Three cross members tie together the two rear posts of a welded console cabinet, 1.85 m high, that is rolled on castors. Each is welded between the posts' inner faces, 547 mm apart; the posts are 304 stainless tube with 2 mm walls, 40 mm deep from front to back, and the member's rear face must lie flush with theirs. The middle one also carries the rear cover, about 150 N, on two hooks 60 mm wide, centred 140 mm to each side of its middle. The hooks drop over its top edge and leave room for a depth of 25 mm and 1 mm of play. The cabinet stands in a clean room and is wiped with alcohol and water. All three are to be alike: 180 a year.

The hooks fix the depth at 25 mm, and the posts call for a metal that welds to 304 and needs no paint. I take 304 tube, 40 high × 25 deep × 2, sawn square to 547 mm.

The cover hardly loads it. Each hook brings 75 N at 133.5 mm from a post, so even with free ends the moment is 10 N·m; over a section modulus of about 2450 mm³ that is 4 MPa. The 40 mm height serves the frame instead: it gives long upright welds at the corners, which keep the posts square while the cabinet rolls.

Welding all round closes both ends, and the heated air inside would blow through the last bit of weld. One 4 mm hole lets it out. It sits in the bottom wall at mid-length, where wiping water does not run in. There are no other holes, so the piece fits at all three heights and either way round.

The part in FreeCAD (millimetres):

```python
"""Rear rail."""

import FreeCAD as App
import Part
from FreeCAD import Vector

WIDTH = 600
HALF = WIDTH / 2
SKIN = 1.5  # covers
TUBE_W, TUBE_H, TUBE_T, TUBE_R = 25, 40, 2, 3
FRAME_OUT = HALF - SKIN
FRAME_IN = FRAME_OUT - TUBE_W
VENT_D = 4  # lets the air out of a rail while it is welded shut


def rod(d, z0, z1):
    return Part.makeCylinder(d / 2, z1 - z0, Vector(0, 0, z0))


def rounded_bar(w, h, r, start, end):
    """A bar along x with its long edges rounded."""
    bar = Part.makeBox(end - start, w, h, Vector(start, -w / 2, -h / 2))
    long_edges = [e for e in bar.Edges if e.BoundBox.XLength > (end - start) / 2]
    return bar.makeFillet(r, long_edges)


def tube(w, h, start, end):
    outer = rounded_bar(w, h, TUBE_R, start, end)
    inner = rounded_bar(w - 2 * TUBE_T, h - 2 * TUBE_T, TUBE_R - TUBE_T, start, end)
    return outer.cut(inner)


def cross_rail():
    return tube(TUBE_W, TUBE_H, -FRAME_IN, FRAME_IN)


rail = cross_rail().cut(rod(VENT_D, -TUBE_H, 0))

result = rail
Part.show(result)
```
